Design the shaft that joins a chuck's back plate to the output cup of a reducer. x is zero at the housing's front face and grows toward the motor.

- Back plate: rear face at x -13, bore 20, four M6 screws on a 37 circle, one 5 mm dowel midway between two of them.
- Lip seal for a 30 mm shaft, x 0 to 7.
- Two angular contact bearings, bore 25, 9 wide, from x 10 and x 41, back to back. A locknut M25 x 1.5, 10.5 wide, behind the second sets their preload.
- Cup floor: seats at x 62.5, bore 10, 2.5 thick, under a 2 mm washer. Six M4 on a 17 circle, two 3 mm pins on an 18 circle.

The shaft enters the housing from the front. It carries 250 N sideways at x -97 and 35 N m. We need 1,000 a year.

C45 bar is turned, drilled and threaded, and both bearing seats are ground in one holding so that they run true to each other. The seal land is plunge ground too, because the spiral marks of turning would carry grease or coolant past the lip. The front seat is 25.01 and grips its ring. The rear one is 24.995, because the locknut must be able to slide that ring to set the preload.

Bending peaks near the front bearing: 250 N x 109 mm on the 24.4 undercut gives about 19 MPa, and the 35 N m adds about 12 MPa of shear there, so the bearing bore, not strength, sets the diameter.

A 48 mm flange, 12 thick, takes the plate, and a 19.98 nose centres it. The M6 threads run right through and come out 0.5 mm clear of the 30 mm seal land. That land tapers to 27.3 so that the shaft opens the seal's lip as it enters. Behind the rear seat a 3 mm groove lets the threading tool run out. A 9.99 pilot on the tail centres the cup.

The part in FreeCAD (millimetres):

```python
"""Spindle. Its z is the brief's x: zero at the housing's front face, growing toward the motor."""

import math

import FreeCAD as App
import Part
from FreeCAD import Vector

SNUG = 0.02  # spigots
TIGHT = 0.02  # press fits
EDGE = 0.5
THREAD_PITCH = {3: 0.5, 4: 0.7, 5: 0.8, 6: 1, 8: 1.25}
BEARING_BORE = 25
BEARING_W = 9
FRONT_BEARING_X, SHOULDER_L = 10, 22
SHOULDER_X = FRONT_BEARING_X + BEARING_W
REAR_BEARING_X = SHOULDER_X + SHOULDER_L
NUT_X = REAR_BEARING_X + BEARING_W
SEAL_BORE = 30
SEAL_W = 7
SEAL_LEAD_D = 27.3
FLANGE_D, FLANGE_T, NOSE_D, NOSE_L, FLANGE_CIRCLE, FLANGE_SCREWS = 48, 12, 20, 6, 37, 4
DOWEL_D = 5
DOWEL_ANGLE = 45
UNDERCUT_W, UNDERCUT_D, RUN_OUT, RUN_OUT_D = 2, 24.4, 3, 22.7
PLATE_X = -13
CUP_X = 62.5
BOSS_D = 23
BOSS_T = 2.5
BOSS_BORE = 10
BOSS_CIRCLE = 17
BOSS_SCREWS = 6
BOSS_TAP = 9
CUP_PIN_D, CUP_PIN_L, CUP_PIN_CIRCLE, CUP_PINS, CUP_PIN_ANGLE = 3, 8, 18, 2, 30  # spring pins, tight in cup and spindle
DOWN = Vector(0, 0, -1)


def polar(r, angle, z):
    return Vector(r * math.cos(math.radians(angle)), r * math.sin(math.radians(angle)), z)


def chamfered(outline):
    """The (diameter, z) corners of a half section; a third number chamfers that corner."""
    corners = []
    for before, (d, z, *size), after in zip(outline[-1:] + outline, outline, outline[1:] + outline):
        ways = [Vector((other[0] - d) / 2, other[1] - z, 0).normalize() * size[0] for other in (before, after) if size]
        corners += [(d + 2 * way.x, z + way.y) for way in ways] or [(d, z)]
    return corners


def turned(outline):
    """Revolves a half section about Z."""
    points = [Vector(d / 2, 0, z) for d, z in chamfered(outline)]
    section = Part.Face(Part.makePolygon(points + points[:1]))
    return section.revolve(Vector(0, 0, 0), Vector(0, 0, 1), 360)


def drill_depth(size, depth):
    return depth + 3 * THREAD_PITCH[size]


def tapped(size, depth, top):
    """The cutters of a blind thread and its core hole, down from top."""
    return [Part.makeCylinder(size / 2, depth, top, DOWN),
            Part.makeCylinder((size - THREAD_PITCH[size]) / 2, drill_depth(size, depth), top, DOWN)]


FLANGE_BACK, TAIL_END = PLATE_X + FLANGE_T, CUP_X + BOSS_T + 1.5
THREAD_FROM = NUT_X - EDGE + RUN_OUT
SEAT_D, SLIDING_SEAT_D, CUP_PILOT_D = BEARING_BORE + 0.01, BEARING_BORE - 0.005, BOSS_BORE - 0.01  # k5 in front, h5 for the ring that the nut moves, g6
CUP_PIN_DEPTH = CUP_PIN_L - BOSS_T
SPINDLE = [(0, PLATE_X - NOSE_L), (NOSE_D - SNUG, PLATE_X - NOSE_L, EDGE), (NOSE_D - SNUG, PLATE_X), (FLANGE_D, PLATE_X, EDGE),
           (FLANGE_D, FLANGE_BACK, EDGE), (SEAL_BORE, FLANGE_BACK), (SEAL_BORE, SEAL_W), (SEAL_LEAD_D, FRONT_BEARING_X),
           (UNDERCUT_D, FRONT_BEARING_X), (UNDERCUT_D, FRONT_BEARING_X + UNDERCUT_W), (SEAT_D, FRONT_BEARING_X + UNDERCUT_W),
           (SEAT_D, SHOULDER_X), (SLIDING_SEAT_D, SHOULDER_X + 1), (SLIDING_SEAT_D, NUT_X - EDGE, EDGE), (RUN_OUT_D, NUT_X - EDGE),
           (RUN_OUT_D, THREAD_FROM), (BEARING_BORE, THREAD_FROM), (BEARING_BORE, CUP_X, (BEARING_BORE - BOSS_D) / 2), (CUP_PILOT_D, CUP_X),
           (CUP_PILOT_D, TAIL_END, EDGE), (0, TAIL_END)]

spindle = turned(SPINDLE)

holes = []
for i in range(FLANGE_SCREWS):
    holes.append(Part.makeCylinder(6 / 2, FLANGE_T + 2, polar(FLANGE_CIRCLE / 2, i * 360 / FLANGE_SCREWS, PLATE_X - 1)))
holes.append(Part.makeCylinder((DOWEL_D - TIGHT) / 2, FLANGE_T + 2, polar(FLANGE_CIRCLE / 2, -DOWEL_ANGLE, PLATE_X - 1)))
for i in range(BOSS_SCREWS):
    holes += tapped(4, BOSS_TAP, polar(BOSS_CIRCLE / 2, i * 360 / BOSS_SCREWS, CUP_X))
for i in range(CUP_PINS):
    top = polar(CUP_PIN_CIRCLE / 2, CUP_PIN_ANGLE + i * 360 / CUP_PINS, CUP_X)
    holes.append(Part.makeCylinder(CUP_PIN_D / 2, CUP_PIN_DEPTH + EDGE, top, DOWN))

for hole in holes:
    spindle = spindle.cut(hole)

result = spindle
Part.show(result)
```
